Please design the closed end of a grapple's right-hand cylinder, with its load-holding valve inside. Datum: the cylinder's axis and the face of the mounting eye; z toward the rod, x inboard, y up.

- The eye's foot, 86 × 50 mm, is welded to z = 0. A tube of 130 mm outside and 100 mm bore is welded to the other end.
- Oil comes from inboard through a G 1/2 fitting at y = 0, z = 30, sealing on a 34 mm face.
- The valve goes in from below at z = 30: M27 × 2, a 40 mm sealing face, and lands of 23 and 21 mm, 70 and 104 mm deep. Oil enters between the lands and leaves at the nose, 95 mm deep.
- An 8 mm pilot pipe enters from outboard at y = −37, z = 30, and meets the valve 25 mm deep.

350 bar in work, 455 bar when holding. 60 a year.

The valve belongs in the cap so that no hose or fitting lies between it and the trapped oil. That makes the cap a valve block as well as an end plate.

I turn it from S355 bar, which welds to tube and eye, then drill, tap and ream the cavity. It is 130 mm across, flush with the tube, and 56 mm long. The valve's 40 mm face leaves 10 mm of length on the eye side and 6 mm on the tube side. A 99.8 mm spigot, 4 mm long, centres the tube and backs its weld.

Both sealing faces are sunk 3 mm, which makes a flat on the round. Crosswise the valve's runs out at 39 mm, 0.5 mm short on each side. A 16 mm way leads from the port to the cavity. Another comes from the bore to the valve's nose. The pilot pipe sits in an 8.2 mm socket that ends 42 mm outboard of the axis, and a 4 mm hole carries on to the cavity. A 6 mm chamfer runs round the eye end.

A thread that starts square at the face would leave the valve's outer O-ring no seat against pilot oil at up to 350 bar. So the cavity opens in the ISO 6149 seat, a 15° cone 29.4 mm across at the face and 3.1 mm deep. The blunt steps that a drill leaves would cut the seals of the lands, so there is a 20° lead-in, 2.75 mm long, where 25 mm steps down to 23 and where 23 steps down to 21.

The part in CadQuery (millimetres):

```python
"""Right cylinder cap."""

import cadquery as cq

LEAD = 1  # lead-in chamfer
PORT_SPOT_D, PORT_THREAD_L = 34, 17  # sealing face and thread of a G 1/2 port, to ISO 1179
G_HALF_D, G_HALF_CORE_D = 20.955, 19
M27_D, M27_CORE_D = 27, 25
BORE = 100
TUBE_D = 130
CAP_L = 56
CAP_PORT_AT = 30
CAP_SPIGOT = 4
CAP_SPOT = 3
CARTRIDGE_SPOT_D = 40  # the wide spot face of an M27 x 2 port to ISO 6149
CARTRIDGE_THREAD_L, CAVITY_L, CAVITY_LANDS = 16, 32, ((23, 70), (21, 104))  # diameter and depth of each sealing land
CARTRIDGE_SEAT = (29.4, 27.74, 3.1)  # the O-ring's 15 degree cone, to ISO 6149: diameter at the face and at its foot, and depth
LAND_LEAD_L = 2.75  # lead-in for a land's seal: 20 degrees, where the cavity steps down by 2 mm
PILOT_DEPTH, LOAD_DEPTH = 25, 95  # where the cartridge's ways meet its cavity
PIPE_D = 8
PIPE_CAP_SEAT = 42

CAP_FACE = TUBE_D / 2 - CAP_SPOT
PIPE_SEAT_D = PIPE_D + 0.2


def stepped_hole(plane, steps):
    """A hole along the plane's y axis, from the radius and depth of each step. Threads are plain, at their major diameter."""
    points = [(0, steps[0][1]), *steps]
    return cq.Workplane(plane).polyline(points).close().revolve(360, (0, 0, 0), (0, 1, 0))


def cylinder_cap_holes():
    """The closing line enters from inboard between the cartridge's two lands, and leaves by its nose for the bore.
    The cartridge goes in from below; the pilot pipe's way meets its cavity between the thread and the first land."""
    (first, first_end), (second, second_end) = CAVITY_LANDS
    seat_d, seat_foot_d, seat_l = CARTRIDGE_SEAT
    thread_end = CARTRIDGE_THREAD_L + 3
    nose_d = second - 0.5
    line_d, port_depth = 16, 22

    cavity = stepped_hole(
        cq.Plane(origin=(0, -CAP_FACE, CAP_PORT_AT), xDir=(1, 0, 0), normal=(0, 0, 1)),
        [
            (CARTRIDGE_SPOT_D / 2, -CAP_SPOT),
            (CARTRIDGE_SPOT_D / 2, 0),
            (seat_d / 2, 0),
            (seat_foot_d / 2, seat_l),
            (M27_D / 2, seat_l),
            (M27_D / 2, thread_end),
            (M27_CORE_D / 2, thread_end),
            (M27_CORE_D / 2, CAVITY_L),
            (first / 2, CAVITY_L + LAND_LEAD_L),
            (first / 2, first_end),
            (second / 2, first_end + LAND_LEAD_L),
            (second / 2, second_end),
            (nose_d / 2, second_end),
            (0, second_end + 0.3 * nose_d),
        ],
    )
    port = stepped_hole(
        cq.Plane(origin=(CAP_FACE, 0, CAP_PORT_AT), xDir=(0, 1, 0), normal=(0, 0, 1)),
        [
            (PORT_SPOT_D / 2, -CAP_SPOT),
            (PORT_SPOT_D / 2, 0),
            (G_HALF_D / 2, 0),
            (G_HALF_D / 2, PORT_THREAD_L),
            (G_HALF_CORE_D / 2, PORT_THREAD_L),
            (G_HALF_CORE_D / 2, port_depth),
            (line_d / 2, port_depth + 0.3 * (G_HALF_CORE_D - line_d)),
            (line_d / 2, CAP_FACE - 6),
            (0, CAP_FACE - 6),
        ],
    )
    load = (
        cq.Workplane("XY", origin=(0, LOAD_DEPTH - CAP_FACE, CAP_PORT_AT))
        .circle(line_d / 2)
        .extrude(CAP_L + CAP_SPIGOT - CAP_PORT_AT)
    )
    pipe_seat = (
        cq.Workplane("YZ", origin=(-TUBE_D / 2, PILOT_DEPTH - CAP_FACE, CAP_PORT_AT))
        .circle(PIPE_SEAT_D / 2)
        .extrude(TUBE_D / 2 - PIPE_CAP_SEAT)
    )
    pilot = (
        cq.Workplane("YZ", origin=(-PIPE_CAP_SEAT, PILOT_DEPTH - CAP_FACE, CAP_PORT_AT))
        .circle(4 / 2)
        .extrude(PIPE_CAP_SEAT - 10)
    )
    return [port, cavity, load, pipe_seat, pilot]


def cylinder_cap_blank():
    return (
        cq.Workplane("XY")
        .circle(TUBE_D / 2)
        .extrude(CAP_L)
        .faces(">Z")
        .workplane()
        .circle(BORE / 2 - 0.1)
        .extrude(CAP_SPIGOT)
        .faces("<Z")
        .edges()
        .chamfer(6)
        .faces(">Z")
        .edges()
        .chamfer(LEAD)
    )


cap = cylinder_cap_blank()
for cutter in cylinder_cap_holes():
    cap = cap.cut(cutter)

result = cap
```
